The suction head swings by hand about a kingpin and must lock every 30°, from 90° left to 90° right. The fixed side is a steel block, 60 mm fore and aft, 80 mm wide and 120 mm high, centred on the kingpin. The turning side carries a spring plunger with a 16 mm pin, 160 mm from the axis, and a 16 mm stop peg at 192 mm. Both point down from a plate whose underside is 64 mm above the block's middle. The plunger reaches 16 mm below it, the peg 14 mm.

Design the piece on the block that the plunger locks into and the peg stops against. The turning yoke leaves room out to 205 mm radius, between 48 and 64 mm above the block's middle. With the head pitched up and a full pane swung aside, the lock holds 3 kN·m. Dusty sites; 200 a year.

At 160 mm radius, 3 kN·m puts 19 kN on the plunger. In 10 mm S355 plate that is 19,000 / (16 × 10) = 119 MPa of bearing pressure, so a flat laser-cut plate welded to the block will do.

A notch 80.2 mm wide, open at the back, slips over the block. Seven 16.5 mm holes lie 30° apart. They are drilled after welding, in a jig located from the kingpin's bore, so weld pull can't shift them. The 0.5 mm of play lets the pin drop in by hand.

The rim has a 180 mm radius, which the peg clears by 4 mm. At each end a tooth stands out to 200 mm. Its flank is 9 mm behind the axis, 1 mm more than half the peg's thickness, so the peg lands on it 0.3° past 90°. At 8 mm it would land at exactly 90°. That is too tight: the pin has only 0.25 mm of play either way, which is 0.3 mm at the peg, and the flanks are cut before welding, so weld pull and paint could stop the head before the pin drops in at 90°. The plate ends flush with the block's back.

The model, in FreeCAD:

```python
"""Index plate. The swing stop meets a tooth at each end of its rim.

The kingpin's axis is z, and x points forward. z = 0 is the plate's underside, 52 mm above the block's middle.
"""

import FreeCAD as App
import Part
from FreeCAD import Vector
from math import cos, radians, sin

SWING = 90
THIN_PLATE = 10
SEAM = 0.2  # play of a piece that is welded into a cut hole
STOP_D = 16
STOP_PLAY = 1  # the peg lands this far past 90 degrees, so that the pin drops in first
BLOCK = (60, 80, 120)
INDEX_R = 160
INDEX_PLATE_R = 180
INDEX_STEP = 30
INDEX_TOOTH = 200
INDEX_HOLE = 16.5


def polar(r, angle, centre=(0, 0)):
    return Vector(centre[0] + r * cos(radians(angle)), centre[1] + r * sin(radians(angle)), 0)


def arc(r, start, end, centre=(0, 0)):
    return Part.Arc(*[polar(r, a, centre) for a in (start, (start + end) / 2, end)]).toShape()


def lines(*points):
    """Straight edges through points (x, y)."""
    return Part.makePolygon([Vector(x, y, 0) for x, y in points]).Edges


def holes(d, *points):
    """Through holes along z."""
    return [Part.makeCylinder(d / 2, THIN_PLATE + 2, p - Vector(0, 0, 1)) for p in points]


r, back, flank = INDEX_PLATE_R, -BLOCK[0] / 2, -STOP_D / 2 - STOP_PLAY
corner = 5

sides = [arc(corner, 180, 270, (back + corner, -INDEX_TOOTH + corner))]
sides += lines((back + corner, -INDEX_TOOTH), (flank, -INDEX_TOOTH), (flank, -r), (0, -r))
sides += [arc(r, -90, 90)]
sides += lines((0, r), (flank, r), (flank, INDEX_TOOTH), (back + corner, INDEX_TOOTH))
sides += [arc(corner, 90, 180, (back + corner, INDEX_TOOTH - corner))]
sides += lines((back, INDEX_TOOTH - corner), (back, -INDEX_TOOTH + corner))
plate = Part.Face(Part.Wire(sides)).extrude(Vector(0, 0, THIN_PLATE))

w, h = BLOCK[0] + SEAM, BLOCK[1] + SEAM
window = Part.makeBox(w, h, THIN_PLATE + 2, Vector(-w / 2, -h / 2, -1))

plate = plate.cut(window)
for hole in holes(INDEX_HOLE, *[polar(INDEX_R, a) for a in range(-SWING, SWING + 1, INDEX_STEP)]):
    plate = plate.cut(hole)

result = plate
Part.show(result)
```
